Between a robot's elbow and its forearm this part joins the gear unit's output to the forearm and is the running track of a 90 × 110 × 10 mm lip seal. From the output face forward, the seal lies from 0 to 10 mm, the elbow ends at 10 mm, and the forearm's 124 mm root begins at 21 mm, with a 74 mm bore 4 mm deep, screw holes in four pairs (right, left, above, below) 14 mm apart and 53 mm off the axis, and a 4 mm dowel below right at the same radius. The output is 70 mm across with a 21 mm bore, eight M5 threads on 54 mm and a 4 mm dowel hole on the left; a 19 mm snap-in cable liner sits in the middle, and a 4 mm gauge plate marks zero on the right. It bears 310 Nm of bending and 92 Nm of torque; 200 a year.

A seal track, a spigot, a recess and a bolting face on one axis call for turning, and C45 gives the seal a sound surface.

A 90 mm hub runs under the seal's lip, with a long lead-in for the lip. Behind the root it widens to 124 mm and 10 mm thick, 1 mm clear of the elbow. That thickness is tapped right through for the forearm's eight M5 screws. A 3 mm spigot centres the forearm, and a 2 mm recess takes the output.

From the front a 66 mm pocket leaves an 8 mm web, which holds the eight output screws and the liner. At 310 Nm the most loaded screw sees 4 × 310 / (8 × 0.054) = 2.9 kN. Both dowels are pressed in here on the bench, so no pressing force goes through the gear. The rim has a notch for the gauge.

The model, in CadQuery:

```python
"""Forearm flange. Joins the forearm to reducer 4, the gear unit in the elbow, and is the track of its seal.
Y runs forward along the axis, X to the right and Z up; the gear unit's output face lies at y = 173."""

import math
import cadquery as cq

FIT = 0.04  # comes off every spigot
CLEAR = {3: 3.4, 4: 4.5, 5: 5.5, 6: 6.6, 8: 9, 10: 11, 16: 18}
NOTCH_W, NOTCH_DEPTH = 4, 3  # zero notches
OUT_D, OUT_N, OUT_PCD, OUT_SCREW = 70, 8, 54, 5  # strain wave 25, hollow, with the large output bearing
WAVE_PILOT = 2
NOSE_R = 62
OUTPUT_4_Y = 173
SEAL_4 = (90, 110, 10)
FLANGE_4_T, FLANGE_4_GRIP, FLANGE_4_POCKET_D, FLANGE_4_PILOT_D, FLANGE_4_PILOT_H = 10, 8, 66, 74, 3
LINER_4 = (19, 16.5, 64, FLANGE_4_GRIP, 24)
ROOT_Y = 194
ROOT_R = 53
ROOT_PAIR = 14
ROOT_SCREW = 5
DOWEL_D, DOWEL_L = 4, 12

OUTPUT_4 = cq.Workplane("XZ", origin=(0, OUTPUT_4_Y, 0))
ROOT = cq.Workplane(cq.Plane(origin=(0, ROOT_Y, 0), xDir=(1, 0, 0), normal=(0, 1, 0)))

ROOT_HOLES = [(i * ROOT_R, j * ROOT_PAIR / 2) for i in (-1, 1) for j in (-1, 1)]
ROOT_HOLES += [(v, u) for u, v in ROOT_HOLES]
ROOT_DOWEL = (ROOT_R * math.cos(math.radians(45)), ROOT_R * math.sin(math.radians(45)))
REAMED = DOWEL_L / 2 + 0.5


def forearm_flange_outside():
    """From the reducer's side to the forearm's."""
    hub, back, pilot, top = SEAL_4[0] / 2, OUTPUT_4_Y - WAVE_PILOT, (FLANGE_4_PILOT_D - FIT) / 2, ROOT_Y + FLANGE_4_PILOT_H
    return [(hub - 1, back), (hub, back + 3), (hub, ROOT_Y - FLANGE_4_T), (NOSE_R - 0.5, ROOT_Y - FLANGE_4_T), (NOSE_R, ROOT_Y - FLANGE_4_T + 0.5),
            (NOSE_R, ROOT_Y - 0.5), (NOSE_R - 0.5, ROOT_Y), (pilot, ROOT_Y), (pilot, top - 0.5), (pilot - 0.5, top)]


def forearm_flange_inside():
    """From the forearm's side to the reducer's, with a lead-in at the mouth of each seat."""
    back, web, top = OUTPUT_4_Y - WAVE_PILOT, OUTPUT_4_Y + FLANGE_4_GRIP, ROOT_Y + FLANGE_4_PILOT_H
    pocket, liner, out = FLANGE_4_POCKET_D / 2, LINER_4[0] / 2, OUT_D / 2
    return [(pocket, top), (pocket, web), (liner + 0.5, web), (liner, web - 0.5), (liner, OUTPUT_4_Y),
            (out, OUTPUT_4_Y), (out, back + 0.5), (out + 0.5, back)]


body = (
    cq.Workplane("XY")
    .polyline(forearm_flange_outside() + forearm_flange_inside())
    .close()
    .revolve(360, (0, 0, 0), (0, 1, 0))
)

# Output screws and dowel
body = (
    body.copyWorkplane(OUTPUT_4)
    .polarArray(OUT_PCD / 2, 180 / OUT_N, 360, OUT_N)
    .hole(CLEAR[OUT_SCREW], FLANGE_4_GRIP)
    .pushPoints([(-OUT_PCD / 2, 0)])
    .hole(DOWEL_D, FLANGE_4_GRIP)
)

# Forearm screws and dowel; the drill goes 1 further than the reamer
body = (
    body.copyWorkplane(ROOT)
    .pushPoints(ROOT_HOLES)
    .hole(ROOT_SCREW, FLANGE_4_T)
    .pushPoints([ROOT_DOWEL])
    .hole(DOWEL_D, REAMED)
    .pushPoints([ROOT_DOWEL])
    .hole(DOWEL_D - 0.2, REAMED + 1)
)

# Zero notch
notch_start, notch_end = NOSE_R - NOTCH_DEPTH, NOSE_R + 6 + NOTCH_W / 2
result = (
    body.copyWorkplane(ROOT)
    .pushPoints([((notch_start + notch_end) / 2, 0)])
    .slot2D(notch_end - notch_start, NOTCH_W)
    .cutBlind(-(FLANGE_4_T + 0.5))
)
```
